Wanted: the open-topped body of a slide-in battery module, 8,000 a year. Datum: middle of the module's front face at its underside; y back, z up, in mm.

- Holds eight blocks in a row from y 11 to 571, on its floor. Each is 90 ±1 wide, 70 long, 101 ±1 high and 1.85 kg.
- Room in the bay: 98 wide. It slides on its underside and past guides.
- A front sheet's side flanges lie inside its walls, 94 apart, with a 3.2 countersunk rivet each at y 13.5, z 8.
- A back wall is fixed inside its end at y 586.
- The lid's skirt lies inside the walls. Its pegs, 9 long, 3.5 high and standing out 0.7, sit at z 104.2, y 76, 216, 356 and 496. Its rivets are at y 13.5 and 561, z 105.5.
- The lid must find its place lengthwise by itself.
- The full module weighs 17 kg and may be lifted by its ends. Dry indoor air.

I fold a U, 96 wide and 112 high, from 1 mm galvanised strip. The blank is about 577 × 316. A progressive die of that size would run only 7 hours a year, for 8,000 pieces at 20 a minute, and would not repay its cost. So a turret punch makes the ribs, slots and countersinks in the flat blank, and a press brake folds the walls. They are higher than the floor is wide, so the second fold needs a deep swan-neck punch.

Lifted by its ends, the tray sees 167 N × 586 / 8 = 12,200 N·mm. On a section modulus of about 6,100 mm³ that is 2 MPa, so strength does not set the gauge.

The flat walls would leave the blocks loose. Twelve ribs, six on each wall and 1.2 deep, stiffen them and leave 91.6 between, which is 0.6 over the widest block.

Three slots in each wall are 20 long, so the lid's pegs drop in easily. The last is 9.2 long for a peg of 9, and places the lid for riveting. The rivet holes are countersunk, so no head stands out where the tray slides.

Each wall also has two jig holes and two slits of 5 × 1.2.

The part in CadQuery (millimetres):

```python
"""Battery tray."""

import cadquery as cq

BOTH = (-1, 1)
FLUSH_HOLE = 3.3
RIVET_HEAD = 4.7
SEAM = 0.2
MODULE_W, MODULE_L, MODULE_T = 96, 586, 1
TRAY_Y, TRAY_H = 9, 112
TRAY_RIB, TRAY_RIB_Z = (5.2, 2, 1.2), (19, 80)  # they leave 91.6 for blocks of 90 +- 1
TRAY_RIB_Y = {198: (122, 464), 132: (293,)}  # each long rib is struck in three lengths
TRAY_SLIT, TRAY_SLITS = (5, 1.2), ((87, 88), (99, 88))
TRAY_IN = MODULE_W / 2 - MODULE_T
LID_CATCH_Y, LID_CATCH, LID_CATCH_Z, LID_PEG = (71, 211, 351, 491), (20, 4), 104, (9, 3.5, 0.7)

CAP_RIVETS = [(TRAY_Y + 4.5, 8)]
LID_RIVETS = [(y, 105.5) for y in (TRAY_Y + 4.5, MODULE_L - 25)]


def trough(w, z, r):
    """A block as long as the tray, from z to the tray's top, with its lower long edges rounded."""
    return (
        cq.Workplane("XY", origin=(0, TRAY_Y, z))
        .box(w, MODULE_L - TRAY_Y, TRAY_H - z, centered=(True, False, False))
        .edges("|Y and <Z")
        .fillet(r)
    )


def emboss(spots, w, h, r, rise):
    """Flat-topped forms with walls at 45 degrees, raised from the left wall's inner face at the spots."""
    foot = cq.Sketch().rect(w + 2 * rise, h + 2 * rise).vertices().fillet(r + rise)
    return (
        cq.Workplane("YZ", origin=(-TRAY_IN, 0, 0))
        .pushPoints(spots)
        .placeSketch(foot)
        .extrude(rise, taper=45)
    )


x = MODULE_W / 2
tray = trough(MODULE_W, 0, 2 * MODULE_T).cut(trough(2 * TRAY_IN, MODULE_T, MODULE_T))

for length, row in TRAY_RIB_Y.items():  # they stiffen the walls and centre the blocks
    ribs = emboss([(y, z) for z in TRAY_RIB_Z for y in row], length, *TRAY_RIB)
    hollows = ribs.translate((-MODULE_T, 0, 0))
    tray = tray.union(ribs).union(ribs.mirror("YZ"))
    tray = tray.cut(hollows).cut(hollows.mirror("YZ"))

tray = tray.cut(
    cq.Workplane("YZ")
    .pushPoints([(y, LID_CATCH_Z) for y in LID_CATCH_Y[:-1]])
    .rect(*LID_CATCH)
    .extrude(x, both=True)
)
# the last slot is only as long as its peg, and places the lid for riveting
tray = tray.cut(
    cq.Workplane("YZ")
    .center(LID_CATCH_Y[-1] + LID_CATCH[0] / 4, LID_CATCH_Z)
    .rect(LID_PEG[0] + SEAM, LID_CATCH[1])
    .extrude(x, both=True)
)
tray = tray.cut(
    cq.Workplane("YZ")
    .pushPoints([(TRAY_Y + 23, 8), (TRAY_Y + 11, 105)])
    .circle(3 / 2)
    .extrude(x, both=True)
)  # jig holes
tray = tray.cut(cq.Workplane("YZ").pushPoints(TRAY_SLITS).rect(*TRAY_SLIT).extrude(x, both=True))

for s in BOTH:
    wall = cq.Plane(origin=(s * x, 0, 0), xDir=(0, s, 0), normal=(s, 0, 0))
    tray = (
        tray.copyWorkplane(cq.Workplane(wall))
        .pushPoints([(s * y, z) for y, z in CAP_RIVETS + LID_RIVETS])
        .cskHole(FLUSH_HOLE, RIVET_HEAD, 90, depth=2)
    )

result = tray
```
